Each of the two handle posts on a stair climber stands on a sheet-steel housing and must unbolt from it. This part is the post's foot. Datum: the post's axis.

- Post: steel tube, 32 mm outside and 28 mm bore, joined permanently to the foot's upper face. A 4 mm thick rib behind it reaches 40 mm back from the axis.
- Below: a threaded plate under the housing's top with four M8 threads, 56 mm apart fore and aft and 60 mm across.
- A control cable passes down the post through a bush that needs a 22 mm hole.
- Room: the housing ends 50 mm ahead of the axis and 48 mm outboard.
- Load: 300 N fore or aft on the handle, 812 mm above the foot.

Yearly need: 300, two per machine.

The post's load arrives as a moment of 300 × 812 = 244 N·m, and the screws take it as a couple across 56 mm, 4,350 N on each pair. The foot has to carry that from the screws to the tube.

A square plate, 84 × 84 × 5 mm, does it. It keeps at least 6 mm inside the housing's edges and leaves 12 mm or more from each screw's centre to the plate's edge. It also reaches past the rib, so the rib can be welded to it.

Between the screw line and the tube's wall the lever is 12 mm. The stress is 4,350 × 12 / 350 = 149 MPa, which S355 carries with room to spare and which ignores the rib's help.

The plate is laser-cut with four 9 mm clearance holes, the 22 mm cable hole and 6 mm corner radii. It stays flat, so the only later work is welding.

The model, in build123d:

```python
"""Foot plate."""

from build123d import *

CLEAR = {3: 3.4, 4: 4.5, 5: 5.5, 6: 6.6, 8: 9, 10: 11, 12: 13}  # clearance holes, ISO 273
FOOT = 84
FOOT_T = 5
FOOT_BOLTS = (56, 60)
FOOT_HOLE = 22
size = (FOOT, FOOT)
thick = FOOT_T
hole = CLEAR[8]

with BuildPart() as plate:
    with BuildSketch():
        RectangleRounded(*size, 6)
        Circle(FOOT_HOLE / 2, mode=Mode.SUBTRACT)
        with GridLocations(*FOOT_BOLTS, 2, 2):
            Circle(hole / 2, mode=Mode.SUBTRACT)
    extrude(amount=thick)

result = plate.part
```
